A removable panel closes the opening through which a separator's drum is drawn, and it also carries the drum's outer bearing. This part is the seat for that panel, on the outside of a 3 mm stainless wall. The opening is 620 mm square with corners of 130 mm radius. A sponge strip, 8 mm wide and 12 mm high, is stuck round its edge, and must be squeezed by a third when the panel is on. The bearing sits 20 mm to one side of the opening's centre and 25 mm below it, and in a jam loads the panel with up to 4 kN, mostly downward. The panel must go back within 0.2 mm of its place after each service. Conditions are wet and dusty. Sixty are needed each year.

Threads in a 3 mm wall would not hold a bearing panel, and a sponge cannot be its seat. So a solid frame lies outside the strip: 8 mm 304 plate, laser cut and welded to the wall. The panel comes down on metal, and the 12 mm strip is pressed to 8, exactly a third.

The frame starts 8 mm outside the opening, to leave room for the strip, and is 22 mm wide. It follows the opening's rounded corners.

Sixteen M6 holes run along its middle line, three a side and one at each corner. They end blind against the wall, so they open no path for dust. At 6 N m each screw pulls about 5 kN. Sixteen of them at a friction of 0.2 hold 16 kN, four times the jam load.

Two 6 mm pins, on opposite sides and 80 mm off the middle, return the panel to its place. Their holes are reamed in a jig, which also sets the tapped ones.

The model, in CadQuery:

```python
"""Panel ring."""

from math import cos, radians
import cadquery as cq

RING_T = 8
OPENING = 620
OPENING_R = 130
GASKET, FRAME = (8, 12), 22  # the panel seats on its frame, and squeezes the sponge inside it by a third
PANEL_PITCH, PANEL_PIN = 160, (6, 20)

# On the middle line of the panel's frame: the screws, and the two pins.
out = GASKET[0] + FRAME / 2
side = OPENING / 2 + out
corner = OPENING / 2 - OPENING_R + (OPENING_R + out) * cos(radians(45))
PANEL_PINS = [(side, PANEL_PITCH / 2), (-side, -PANEL_PITCH / 2)]


def opening(margin):
    """The drive wall's opening, grown by a margin."""
    return (
        cq.Workplane("XY")
        .rect(OPENING + 2 * margin, OPENING + 2 * margin)
        .extrude(RING_T)
        .edges("|Z")
        .fillet(OPENING_R + margin)
    )


result = (
    opening(GASKET[0] + FRAME)
    .cut(opening(GASKET[0]))
    .faces(">Z")
    .workplane(origin=(0, 0, 0))
    .rarray(2 * side, PANEL_PITCH, 2, 3)
    .hole(6)  # M6
    .rarray(PANEL_PITCH, 2 * side, 3, 2)
    .hole(6)
    .rarray(2 * corner, 2 * corner, 2, 2)
    .hole(6)
    .pushPoints(PANEL_PINS)
    .hole(PANEL_PIN[0])
)
```
